The backing line of a turbomolecular pump is clamped to a short outlet on the pump's side. Design that outlet; 300 are needed a year. Distances run outward from the pad on the pump's base.
- Pad: Ø80 and flat, with a Ø38 gas bore and a Ø44 recess 5.5 mm deep. A 3 mm O-ring lies round the recess. Four M5 threads, 10 mm deep, on Ø66.
- Outer end: KF40 flange, Ø55, with a Ø41.2 recess 2.5 mm deep, a 3 mm rim and a back face at 15°.
- Clamp: 17 mm wide, its middle 2 mm beyond the flange's face. It must open and close freely.
- The outer face may stand at most 35 mm from the pad.
- The screws must be reachable with a straight key.
- Rough vacuum inside; baked at 100 °C.

Reach for the clamp and the key sets the proportions. I turn the stub in one piece from stainless 304 bar, so there is no weld to leak and the clamp's slope has a hard face to slide on.

The bore stays at 38 mm up to the end recess, and the neck is Ø44, a 3 mm wall. A spigot of the same diameter, 5 mm long, centres the stub and backs the O-ring against the inward push of the air.

The screwed flange is Ø78 and 8 mm thick, so an M5x16 screw has 8 mm of thread in the base. On the Ø66 circle the heads lie just outside the Ø55 rim, and a key passes straight by it.

At 28 mm overall, the clamp's inner edge is about 21 mm from the pad and the screw heads end at 13 mm. That leaves 8 mm between them.

CAD program (CadQuery, mm):

```python
"""Foreline stub."""

import cadquery as cq
from math import radians, tan

FIT = 0.03
EDGE = 0.5
SPIGOT = 5
PORT_R = 19
PAD_R = 40
RIM_T = 8
KF_R, KF_RECESS_R, KF_RECESS, KF_RIM, KF_SLOPE, STUB_R, STUB_L = 27.5, 20.6, 2.5, 3, tan(radians(15)), 22, 28
BOLT_SIZE, BOLT_COUNT, BOLT_RADIUS, BOLT_START = 5, 4, 33, 45
CLEAR = {3: 3.4, 4: 4.5, 5: 5.5, 6: 6.6, 8: 9}


def kf_back(r):
    """Thickness of a KF flange at a radius."""
    return KF_RIM + (KF_R - r) * KF_SLOPE


stub = (
    cq.Workplane("XZ")
    .polyline([
        (PORT_R, -SPIGOT),
        (STUB_R - FIT - EDGE, -SPIGOT),
        (STUB_R - FIT, -SPIGOT + EDGE),
        (STUB_R - FIT, 0),
        (PAD_R - 1 - EDGE, 0),
        (PAD_R - 1, EDGE),
        (PAD_R - 1, RIM_T - EDGE),
        (PAD_R - 1 - EDGE, RIM_T),
        (STUB_R, RIM_T),
        (STUB_R, STUB_L - kf_back(STUB_R)),
        (KF_R, STUB_L - KF_RIM),
        (KF_R, STUB_L),
        (KF_RECESS_R, STUB_L),
        (KF_RECESS_R, STUB_L - KF_RECESS),
        (PORT_R, STUB_L - KF_RECESS),
    ])
    .close()
    .revolve(360, (0, 0, 0), (0, 1, 0))
)

bolt_holes = (
    cq.Workplane("XY")
    .polarArray(BOLT_RADIUS, BOLT_START, 360, BOLT_COUNT)
    .circle(CLEAR[BOLT_SIZE] / 2)
    .extrude(RIM_T)
)

result = stub.cut(bolt_holes)
```
